This arm carries one sprung, driven wheel of a 230 kg cart. Two a cart, 120 a year. Datum: the axle, and distances outward from the cart's centre line.

- Room: 134 to 164 mm outward, between gearbox screws and wheel flange.
- Bearing 52 x 20.6 mm on the axle, from 139.4 to 160 mm. It must be held both ways.
- Pivot: a pressed steel sleeve, 20 mm, 144 mm to the left of the axle seen from outside.
- Gearbox reaction: a pressed 10 mm pin, 80 mm toward the pivot, up to 260 N.
- Spring seat: an M6 screw from above, 44 mm over the axle, 148.5 mm outward.
- Droop stop: a fixed bar meets the arm's upper edge 32 mm beyond the pivot, 14 mm above its centre.

The wheel's load, up to 1,000 N, acts 208 mm outward on average. It is a mecanum wheel, so its contact wanders 20 mm to either side as each slanted roller passes. Bearing and pivot must be parallel.

Spring and wheel both act at the axle, so the arm hardly bends. It twists: at most 1,000 x (208 + 20 - 148.5) = 79.5 N m, carried to the pivot. I mill it from 6061 plate, 27 mm thick, which fills 135 to 162 mm. The beam is 28 mm high. At the pin hole, two strips of 9 x 27 mm remain. Even if they took the twist separately, they would see about 68 MPa. The weakest place is the pivot bore, with only 4 mm above and below the sleeve. At the bore's ends the sleeve presses on these walls with up to 6 x 79,500 / (20 x 27²) = 33 MPa. Taken as a strip 20 mm long and held at both ends, a wall sees 33 x 20² / 24 x 6 / 4² = about 205 MPa at its middle, where it is thinnest. The sleeve is also pressed in 0.04 mm oversize. That bears on the bore with about 32 MPa, and puts 2 x 32 x 10² / (14² - 10²) = 67 MPa of tension in the wall's outer face. Together they make about 270, and 6061-T6 yields at about 275. So the pivot has no margin as drawn, and the beam must swell to a radius of 18 mm around it. With walls of 8 mm, the same sums give about 50 + 40 = 90 MPa, and the droop bar stays clear.

Outline, bearing seat and pivot bore are cut in one set-up, which makes the bores parallel. The bearing sits between a 2 mm lip on the wheel side and a circlip groove on the other. The boss has a 34 mm radius, so 6.5 mm remains outside the groove.

Above the axle the arm rises to a flat at 44 mm, tapped M6 for the spring seat. Past the pivot a tail runs on 40 mm, and its upper edge meets the droop bar.

The model, in FreeCAD:

```python
"""Swing arm right."""

import math
import FreeCAD as App
import Part
from FreeCAD import Vector

SWING = 144
PRESS = 0.01
WHEEL_BEARING = (25, 52, 20.6)  # 3205-2RS
BORE_GROOVE = (55, 2.15)
GEAR_FACE = 128
SWING_IN, SWING_T, SWING_BOSS, SWING_HALF, SWING_TAIL, SWING_LIP, LIP_BORE = GEAR_FACE + 7, 27, 34, 14, 40, 2, 46
SWING_OUT, SWING_W = SWING_IN + SWING_T, SWING_IN + SWING_T / 2
BEARING_OUT = SWING_OUT - SWING_LIP
BEARING_IN = BEARING_OUT - WHEEL_BEARING[2]
TORQUE_U = 80
TORQUE_PIN = (10, 30)
TORQUE_SEAT = TORQUE_PIN[0] - 2 * PRESS
SLEEVE_SEAT = 20
SPRING_V = 44
SEAT_TAP = 11
PITCH = {3: 0.5, 4: 0.7, 5: 0.8, 6: 1, 10: 1.5}


def bore(d, start, end, x=0):
    return Part.makeCylinder(d / 2, end - start, Vector(x, 0, start))


def drilled(d, depth, top, down):
    """Blind holes down from a plane, ending in the drill's point."""
    return [Part.makeCylinder(d / 2, depth, top, down),
            Part.makeCone(d / 2, 0, d / 2 / math.tan(math.radians(59)), top + down * depth, down)]


def tapped(d, depth, top, down):
    """Blind tapped holes, drilled three pitches deeper than the thread."""
    return [Part.makeCylinder(d / 2, depth, top, down),
            *drilled(d - PITCH[d], depth + 3 * PITCH[d], top, down)]


def outline(points, z):
    """A polygon; the third number rounds that corner."""
    arcs = []
    for i, (x, y, r) in enumerate(points):
        corner = Vector(x, y, z)
        before, after = points[i - 1], points[(i + 1) % len(points)]
        a = (Vector(before[0], before[1], z) - corner).normalize()
        b = (Vector(after[0], after[1], z) - corner).normalize()
        half = a.getAngle(b) / 2
        tangent = r / math.tan(half)
        middle = corner + (a + b).normalize() * (r / math.sin(half) - r)
        arcs.append((corner + a * tangent, middle, corner + b * tangent))
    edges = []
    for i, arc in enumerate(arcs):
        edges.append(Part.LineSegment(arcs[i - 1][2], arc[0]).toShape())
        edges.append(Part.Arc(*arc).toShape())
    return Part.Face(Part.Wire(edges))


def swing_outline(hand):
    boss, half, tail = SWING_BOSS, SWING_HALF, SWING + SWING_TAIL
    corners = [(-boss, SPRING_V, 10), (-boss, -boss, boss), (16, -boss, boss), (52, -half, 30), (SWING + 12, -half, 12),
               (tail, 4, 4), (tail, half, 2), (62, half, 30), (22, SPRING_V, 8)]
    return outline([(-hand * u, v, r) for u, v, r in corners], SWING_IN)


hand = 1

seat, (groove, groove_w) = WHEEL_BEARING[1] - PRESS, BORE_GROOVE
arm = swing_outline(hand).extrude(Vector(0, 0, SWING_T))
cuts = [
    bore(LIP_BORE, SWING_IN, SWING_OUT),
    bore(seat, SWING_IN, BEARING_OUT),
    bore(groove, BEARING_IN - groove_w, BEARING_IN),
    bore(SLEEVE_SEAT, SWING_IN, SWING_OUT, -hand * SWING),
    bore(TORQUE_SEAT, SWING_IN, SWING_OUT, -hand * TORQUE_U),
    *tapped(6, SEAT_TAP, Vector(0, SPRING_V, SWING_W), Vector(0, -1, 0)),
]
for d, place, direction in ((seat, Vector(0, 0, SWING_IN), Vector(0, 0, 1)),
                            (SLEEVE_SEAT, Vector(-hand * SWING, 0, SWING_OUT), Vector(0, 0, -1))):
    cuts.append(Part.makeCone(d / 2 + 0.5, d / 2, 0.5, place, direction))
for tool in cuts:
    arm = arm.cut(tool)

result = arm.removeSplitter()
Part.show(result)
```
